A wearer's thumb draws this sliding catch to free the battery of an exoskeleton; there are two on each, or 400 a year. It runs under a shell that is 3.2 mm thick there, in a track 19.6 mm wide and 6.4 deep, below a window 14.6 wide and 26.8 long. Distances along the track are from its datum, positive away from the battery. The track's end wall is at −13, with an opening 12.6 wide toward the battery. A fixed post 13.6 wide starts at +9.5. In the closed position the catch must reach to −21.5, into a pocket 14 wide in the battery's side. A spring of 3.2 mm diameter pushes it shut, from +11 to −6. The stroke is 5.5 mm, and the battery's ramp pushes the catch back as the pack goes in. It is used with gloves, down to −20 °C.

The runner is 19 mm wide and 22 long, so it doesn't cock in its track when a thumb pushes off-centre. It is wider than the window and can't come out. Its end forks round the fixed post: the fork's root is at +4, so after 5.5 mm it meets the post, and that is the open stop. The track's end wall is the closed one.

A bolt 12 mm wide and 4.2 thick reaches 8.5 mm beyond the runner. Its outer edge slopes at the tip, so the incoming battery wedges it back, while its flat inner face holds the pack. A 3.8 mm bore guides the thin spring, which would buckle in the open.

The knob, 11 × 14 mm, stands 8 mm above the shell for a gloved thumb. Knob, fork, bolt and blind bore lie in three directions, so I print the latch in PA12, which is tough in the cold, and paint only the knob. The runner is 5.9 mm thick in a track 6.4 deep, and the bolt 4.2 in an opening 4.8 high. A printer's usual ±0.2 mm, on catch and track alike, can take 0.4 mm of play: that leaves the runner 0.1 mm and the bolt 0.2, where a runner of 6.2 mm could jam. Paint on both faces can use up that last 0.1 mm, so runner and bolt stay bare.

The model, in OpenSCAD:

```openscad
// Latch.

$fn = 96;
eps = 0.01;

LATCH_DEEP = [3.2, 9.6];
LATCH_SPRING = -6;
LATCH_TRAVEL = 5.5;
LATCH_POST = 9.5;

SPRING_DEEP = (LATCH_DEEP[0] + LATCH_DEEP[1]) / 2;
RUNNER = [-13, 9];
RUNNER_HALF = 9.5;
KNOB_HIGH = 8;
KNOB_X = -2.5;
KNOB_SIZE = [11, 14];
KNOB_CORNER = 2;
KNOB_FILLET = 1.5;

// 0.5 of play in all, since catch and track may each be 0.2 out; no paint here
top = -LATCH_DEEP[0] - 0.2;
floor_z = 0.3 - LATCH_DEEP[1];

// A block between the given sizes.
module slab(xs, ys, zs) {
    translate([xs[0], ys[0], zs[0]])
        cube([xs[1] - xs[0], ys[1] - ys[0], zs[1] - zs[0]]);
}

// A post with its upper rim rounded.
module round_post(r, low, high, fillet) {
    rotate_extrude()
        polygon(concat(
            [[0, low], [r, low]],
            [for (a = [0 : 3.75 : 90])
                [r - fillet + fillet * cos(a), high - fillet + fillet * sin(a)]],
            [[0, high]]
        ));
}

module bolt() {
    rotate([90, 0, 0])
        linear_extrude(12, center = true)
            polygon([
                [RUNNER[0] + 1, top],
                [-20, top],
                [-21.5, top - 3.5],
                [-21.5, top - 4.2],
                [RUNNER[0] + 1, top - 4.2]
            ]);
}

module knob() {
    dx = KNOB_SIZE[0] / 2 - KNOB_CORNER;
    dy = KNOB_SIZE[1] / 2 - KNOB_CORNER;
    hull()
        for (x = [-dx, dx], y = [-dy, dy])
            translate([KNOB_X + x, y, 0])
                round_post(KNOB_CORNER, top - 1, KNOB_HIGH, KNOB_FILLET);
}

difference() {
    union() {
        difference() {
            slab(RUNNER, [-RUNNER_HALF, RUNNER_HALF], [floor_z, top]);
            // the runner forks round the seat's post, and is long enough not to cock
            slab([LATCH_POST - LATCH_TRAVEL, RUNNER[1] + eps], [-7.2, 7.2], [floor_z - eps, top + eps]);
        }
        bolt();  // the bolt
        knob();
    }
    translate([KNOB_X, 0, KNOB_HIGH - 1])
        cylinder(h = 1 + eps, r1 = 1, r2 = 2 + eps);
    translate([LATCH_SPRING, 0, -SPRING_DEEP])
        rotate([0, 90, 0])
            cylinder(h = 5 - LATCH_SPRING, d = 3.8);
}
```
